- First gear of a small toy gearbox, fixed on the motor's shaft.
- Shaft: 2 mm steel, knurled, reaching 9 mm from the motor's face. The motor's bearing boss stands 1.6 mm off that face.
- Mating wheel: 30 teeth, module 0.5, pressure angle 20 degrees, profile shift −0.3, on an axis 10 mm away. It fills the space from 3.6 to 5.6 mm off the motor's face.
- The gearbox wall starts 6.0 mm off the same face.
- Reduction in this mesh: 3 to 1.
- Speed 5,400 rpm; torque 0.3 mN m running, 1.5 mN m when the motor stalls.
- It must run quietly beside a child, with little grease.
- 200,000 needed each year.

Three to one against 30 teeth means 10 teeth. With so few, a standard tooth is undercut, so the profile is shifted by +0.3, which matches the wheel's −0.3 and keeps the 10 mm centres. The root radius becomes 2.5 − 0.5 × 0.95 = 2.03 mm, and 1.05 mm of wall is left round the bore.

Load hardly matters: at stall the tooth carries 1.5/2.5 = 0.6 N. Noise and wear do, so it is moulded in acetal, with all the teeth in one half of the mould and no parting line across them.

The foot of the tooth is kept narrow, so that it runs quietly. The wheel's tips reach in to 10 − 7.85 = 2.15 mm radius. If each flank flared by 3.6 degrees from the base circle, at 2.35 mm radius, down to the root, the tips would strike that flare under drive by about 0.03 mm at every tooth. So the flanks run straight toward the axis from 2.35 to 2.15 mm radius, and the corner is filled only below that.

The bore is 1.95 mm, a press on the knurled shaft, with a 0.3 mm lead-in at both ends so it can go on either way round. At 3.2 mm wide it covers the 2 mm wheel and still clears the motor's boss by 0.8 mm.

The model, in build123d:

```python
"""Pinion, drawn along z from its end nearest the motor, which stands 2.4 mm off the motor's face."""

import math
from functools import cache
from build123d import *

PIN_PRESS = 1.95
MODULE = 0.5
PINION_TEETH = 10
SHIFT = 0.3
BACKLASH = 0.1
PINION_W = 3.2


def tan(degrees):
    return math.tan(math.radians(degrees))


def polar(r, degrees, at=(0, 0)):
    return at[0] + r * math.cos(math.radians(degrees)), at[1] + r * math.sin(math.radians(degrees))


def lathed(points, axis=Axis.Z, plane=Plane.XZ, arc=360):
    """A profile revolved about an axis; a point with a third value is the middle of an arc."""
    with BuildPart() as part:
        with BuildSketch(plane):
            with BuildLine():
                ring = [*points, points[0]]
                for k, p in enumerate(points):
                    if len(p) == 2 and len(ring[k + 1]) == 2:
                        Line(p, ring[k + 1])
                    elif len(p) == 2:
                        ThreePointArc(p, ring[k + 1][:2], ring[k + 2])
            make_face()
        revolve(axis=axis, revolution_arc=arc)
    return part.part


@cache
def spur(teeth, shift):
    """The face of an involute gear with a pressure angle of 20 degrees and a tooth on +x."""
    pitch = MODULE * teeth / 2
    base, root, tip = pitch * math.cos(math.radians(20)), pitch - MODULE * (1.25 - shift), pitch + MODULE * (1 + shift)
    reach = pitch - MODULE * (1 - shift)  # the mating gear's tips come in so far; the flanks run straight toward the axis down to here

    def half(r):
        involute = lambda a: math.tan(a) - a
        thick = MODULE * (math.pi / 2 + 2 * shift * tan(20)) - BACKLASH / 2
        return math.degrees(thick / (2 * pitch) + involute(math.radians(20)) - involute(math.acos(min(base / r, 1))))

    flank = [base, (2 * base + tip) / 3, tip]
    with BuildSketch() as gear:
        with BuildLine():
            for k in range(teeth):
                a, step = 360 * k / teeth, 360 / teeth
                ThreePointArc(*[polar(r, a - half(r)) for r in flank])
                Line(polar(tip, a - half(tip)), polar(tip, a + half(tip)))
                ThreePointArc(*[polar(r, a + half(r)) for r in flank])
                Polyline(polar(base, a + half(base)), polar(reach, a + half(base)), polar(root, a + half(base) + 0.1 * step), polar(root, a + step - half(base) - 0.1 * step), polar(reach, a + step - half(base)), polar(base, a + step - half(base)))
        make_face()
    return gear.sketch


def lead_in_bore(d, z0, z1, lead=0.3):
    r = d / 2
    return lathed([(0, z0), (r + lead, z0), (r, z0 + lead), (r, z1 - lead), (r + lead, z1), (0, z1)])


with BuildPart() as pinion:
    extrude(spur(PINION_TEETH, SHIFT), PINION_W, (0, 0, 1))
    add(lead_in_bore(PIN_PRESS, 0, PINION_W), mode=Mode.SUBTRACT)

result = pinion.part
```
